On each side of the left ankle a measuring brace needs a guard that rests on the lower leg and carries the pivot: ten a year, worn indoors over a sock. From the ankle's axis, with z up and x out from the leg's middle, the leg is a cylinder of 43.5 mm radius. A 3 mm steel pivot plate lies with its inner face at x 53, on 4 mm rivets at z 38 and 58; a 20 mm strap, 1.5 mm thick, is riveted at z 133 with its inner face at x 50.5; and a cable block of 26 x 14 mm is stuck on at z 98, x 47.5. Loads are the strap's hand-tight pull and less than 10 N of weight.

The guard is a curved pad with three different heights on its outside, and sintered PA12 gives these without a tool. One shape serves both sides when turned round.

The wall is 3.5 mm on the 43.5 mm radius, stiff enough for a strap pulled by hand. The pad is 62 mm wide and runs from z 27 to 152, with 22 mm corners that do not dig into the leg.

Cones raise the skin by 6 mm to the pivot plate and by 3.5 mm to the strap, so both sit flat on a round shell. From inside, 9 mm pockets sink the rivet heads away from the ankle and leave 4 mm of nylon under the plate and under the strap. With the 7 mm grip of the plate's rivets, the strap's pocket would be only 1.5 mm deep, and the 2.4 mm rivet head would stand 0.9 mm out toward the leg, just where the strap pulls. So this pocket is 3 mm deep and the head lies 0.6 mm inside it. The strap's designer is asked for rivets to match: 5.5 mm of grip on one side of the ankle, and 8.5 mm on the other, where the 3 mm chafe that holds the strap's loop is riveted on too. A small flat takes the cable block, which would rock on the curve.

The part in build123d (millimetres):

```python
"""Ankle guard."""

import math
from build123d import *

SHANK_LENGTH = 430
RIVET_D = 4
RIVET_PLAY = 0.2
RIVET_GRIP = 7
STRAP_RIVET_GRIP = 5.5  # the webbing and 4 mm of nylon; a longer rivet's head would reach the leg
RIVET_HOLE = RIVET_D + RIVET_PLAY
PLATE_T = 3
BUSH_FLANGE = 1
ANKLE_X = 49
ANKLE_UPPER_X = ANKLE_X + PLATE_T + BUSH_FLANGE
UPPER_RIVETS = (38, 58)
SPLICE_SIZE = (26, 14, 11)
GUARD_SPLICE_AT = 98
WEB_T, STRAP_W, INSTEP_W, NARROW_W = 1.5, 50, 38, 20
LAP_GAP = 0.5  # where a strap lies on itself, hooks and loops fill this gap and close it
CHAFE_T, CHAFE_BACK, LOOP_WIRE = 3, 9, 3
LOOPS = {STRAP_W: (19, 33), INSTEP_W: (19, 33), NARROW_W: (12, 23)}  # from the chafe's rivet to the near and the far side of its loop
STRAP_END = 14  # webbing behind the rivets
STRAP_PLATE, STRAP_RIVETS = (14, 46, 2), (-13, 13)  # clamps the fixed end of a 50 mm strap; the guard's 20 mm strap has none
GUARD_R, GUARD_T, GUARD_W, GUARD_FROM, GUARD_TO = 43.5, 3.5, 62, 27, 152
ANKLE_STRAP_Z, ANKLE_STRAP_X, RING_Y, RING_R = -297, 50.5, 44.5, 40


def rounded_outline(corners):
    with BuildSketch() as outline:
        with BuildLine():
            FilletPolyline([c[:2] for c in corners], radius=[c[2] for c in corners], close=True)
        make_face()
    return outline.sketch


def side(x, up, out=None):
    """A place on a joint's axis: X runs up or down the limb, Z away from the leg."""
    return Plane((x, 0, 0), x_dir=(0, 0, up), z_dir=(out or math.copysign(1, x), 0, 0)).location


FROM_FLOOR = (Align.CENTER, Align.CENTER, Align.MIN)
FROM_TOP = (Align.CENTER, Align.CENTER, Align.MAX)


class Strap:
    """Webbing that is riveted at one seat, passes through the loop of a chafe at the other, and folds back on itself."""

    def __init__(self, frame, width, anchor, chafe, reach, radii, *tail):
        self.frame, self.width = frame, width
        onward = lambda out: Vector(-out.Y, out.X) * math.copysign(1, out.X * reach)
        self.anchor, self.chafe = (Plane(at, x_dir=onward(out), z_dir=out) for at, out in (anchor, chafe))
        spot = lambda seat, along, above: tuple(seat.origin + seat.x_dir * along + seat.z_dir * above)[:2]
        corner = lambda seat, above, y: spot(seat, (y - seat.origin.Y - seat.z_dir.Y * above) / seat.x_dir.Y, above)
        fold, lap, far = (LOOP_WIRE + WEB_T) / 2, WEB_T + LAP_GAP, LOOPS[width][1]
        outer = reach + math.copysign(lap, reach)
        self.path = [spot(self.anchor, -STRAP_END, WEB_T / 2), (*corner(self.anchor, WEB_T / 2, reach), radii[0]),
                     (*corner(self.chafe, 0, reach), radii[1]), (*spot(self.chafe, far - fold, 0), fold),
                     (*spot(self.chafe, far - fold, 2 * CHAFE_T + 0.2), fold), (*corner(self.chafe, 2 * CHAFE_T + 0.2, outer), radii[1] + lap),
                     (tail[0][0], outer, tail[0][1]), *tail[1:]]
        across, plate = (STRAP_RIVETS, STRAP_PLATE[2]) if width == STRAP_W else ((0,), 0)
        self.holes = [(0, STRAP_END, y) for y in across]
        self.anchor_seat, self.chafe_seat = frame * self.anchor.location, frame * self.chafe.location
        self.seats = [*[(self.anchor_seat * Pos(0, y), WEB_T + plate) for y in across], (self.chafe_seat, CHAFE_T)]

    def close_behind(self, back, radius):
        """Runs the fixed end on round the back of the leg, to end under the chafe."""
        x = self.path[0][0]
        self.path = [(-x, -STRAP_END), (-x, back, radius), (x, back, radius), *self.path[1:]]
        self.holes = [(0, STRAP_END, 0), (2, back, 0)]
        self.seats[1] = (self.chafe_seat * Pos(0, 0, -WEB_T), WEB_T + CHAFE_T)


def side_seat(x):
    return Vector(x, 0), Vector(math.copysign(1, x), 0)


ANKLE_STRAP = Strap(Pos(0, 0, SHANK_LENGTH + ANKLE_STRAP_Z), NARROW_W, side_seat(ANKLE_STRAP_X), side_seat(-ANKLE_STRAP_X - WEB_T), -RING_Y,
                    (RING_R, 18), (28.7, RING_R + 2), (56, -19.2))
ANKLE_STRAP.close_behind(RING_Y, RING_R)
UPPER_SEATS = [(side(s * ANKLE_UPPER_X, 1) * Pos(x, 0), PLATE_T) for s in (-1, 1) for x in UPPER_RIVETS]
GUARD_LAND = side(GUARD_R + GUARD_T + 0.5, 1) * Pos(GUARD_SPLICE_AT, 0)


def raise_seats(seats):
    with Locations(*[seat for seat, _ in seats]):
        Cone(12, 8, 20, align=FROM_TOP)


def raise_land(place, size):
    """A flat for something that is stuck on."""
    with Locations(place):
        Box(size[0] + 1, size[1] + 1, 8, align=FROM_TOP)
        Box(size[0] + 1, size[1] + 1, 4, align=FROM_FLOOR, mode=Mode.SUBTRACT)


def drill_seats(seats, d=RIVET_D, grip=RIVET_GRIP):
    """A rivet hole at each seat, and a spot face that sinks the inner head."""
    with Locations(*[seat for seat, _ in seats]):
        Cylinder((d + RIVET_PLAY) / 2, 20, mode=Mode.SUBTRACT)
    with Locations(*[seat * Pos(0, 0, outer - grip) for seat, outer in seats]):
        Cylinder(d + 0.5, 20, align=FROM_TOP, mode=Mode.SUBTRACT)


def make_chafe(width):
    near, taper = LOOPS[width][0], 0.14 * width
    half = [(-CHAFE_BACK, width / 2 - taper, taper + 1), (near - 10, width / 2, 10), (near, width / 2, 0.2)]
    with BuildPart() as chafe:
        extrude(rounded_outline([(x, -y, r) for x, y, r in half] + half[::-1]), amount=CHAFE_T, dir=(0, 0, 1))
        Hole(RIVET_HOLE / 2)
        with Locations(Pos(near, 0, CHAFE_T + 0.1) * Rot(90, 0, 0)):
            Cylinder(CHAFE_T - 0.1, width)
            Cylinder(LOOP_WIRE / 2 + 0.02, width, mode=Mode.SUBTRACT)
    return chafe.part


chafe = make_chafe(STRAP_W)

seats = UPPER_SEATS[2:] + ANKLE_STRAP.seats[:1]
with BuildPart() as guard:
    Cylinder(GUARD_R + GUARD_T, GUARD_TO + 10, align=FROM_FLOOR)
    raise_seats(seats)
    raise_land(GUARD_LAND, SPLICE_SIZE)
    Hole(GUARD_R)
    with BuildSketch(Plane.YZ):
        with Locations((0, (GUARD_FROM + GUARD_TO) / 2)):
            RectangleRounded(GUARD_W, GUARD_TO - GUARD_FROM, 22)
    extrude(amount=80, mode=Mode.INTERSECT)
    drill_seats(UPPER_SEATS[2:])
    drill_seats(ANKLE_STRAP.seats[:1], grip=STRAP_RIVET_GRIP)

result = guard.part
```
